Design one hinge pin to serve three places in a small aluminium pipe clamp. It is fitted once and never removed.

- Each place has two cheeks with 2.5 mm holes drilled in line, 15.8 mm over their outer faces. The pin may not stand out.
- Two places: a 2.3 mm slot between the cheeks, holding a steel link 2 mm thick with a 2.6 mm hole. Load 2.15 kN.
- One place: a 5.3 mm slot, holding a bolt's eye 5 mm thick with a 2.6 mm hole. Load 2 kN.
- Link and eye must turn freely. The pin must stay put at up to 150 °C.
- It goes in from one side, in one push.
- These loads are rare overloads and may not break it.
- Room air, no rust.
- 150,000 a year.

The holes leave little room for a thicker pin, so strength has to come from the steel: 420 stainless, hardened and passivated. It is headed from wire, which suits 150,000 a year.

The shank is 2.45 mm, so it slips through both cheeks and the moving part. Only the last 3.5 mm carries a knurl, 2.7 mm over its teeth, which bites into one cheek. In the wide slot's cheek, 5.3 mm thick, the knurl ends well short of the inner mouth, where the load presses. Chamfers of 0.25 mm lead the pin in, and its 15.8 mm length finishes flush.

The bolt's eye is the worst case. With the reaction at the slot's edge, 1,000 N x 1.4 mm over a modulus of 1.44 mm³ gives 970 MPa. If the reaction lies 0.5 mm deeper it is about 1,300 MPa. The pin may therefore take a slight bend near 2 kN, which is to be tested.

The model, in build123d:

```python
"""Pin."""

from build123d import *

PIN_D, PIN_L, PIN_CHAMFER = 2.45, 15.8, 0.25  # the shank slips through cheeks and eye before the knurl bites
KNURL_D, KNURL_L = 2.7, 3.5  # over its teeth, which bite into the front cheek; drawn as a plain band


def pin_profile():
    """Radius and height, from the plain end to the knurled one."""
    r, knurl, end, c = PIN_D / 2, KNURL_D / 2, PIN_L / 2, PIN_CHAMFER
    return [(0, -end), (r - c, -end), (r, c - end), (r, end - KNURL_L - c), (knurl, end - KNURL_L),
            (knurl, end - c), (r - c, end), (0, end)]


with BuildPart() as pin:
    with BuildSketch(Plane.XZ):
        Polygon(*pin_profile(), align=None)
    revolve()

result = pin.part
```
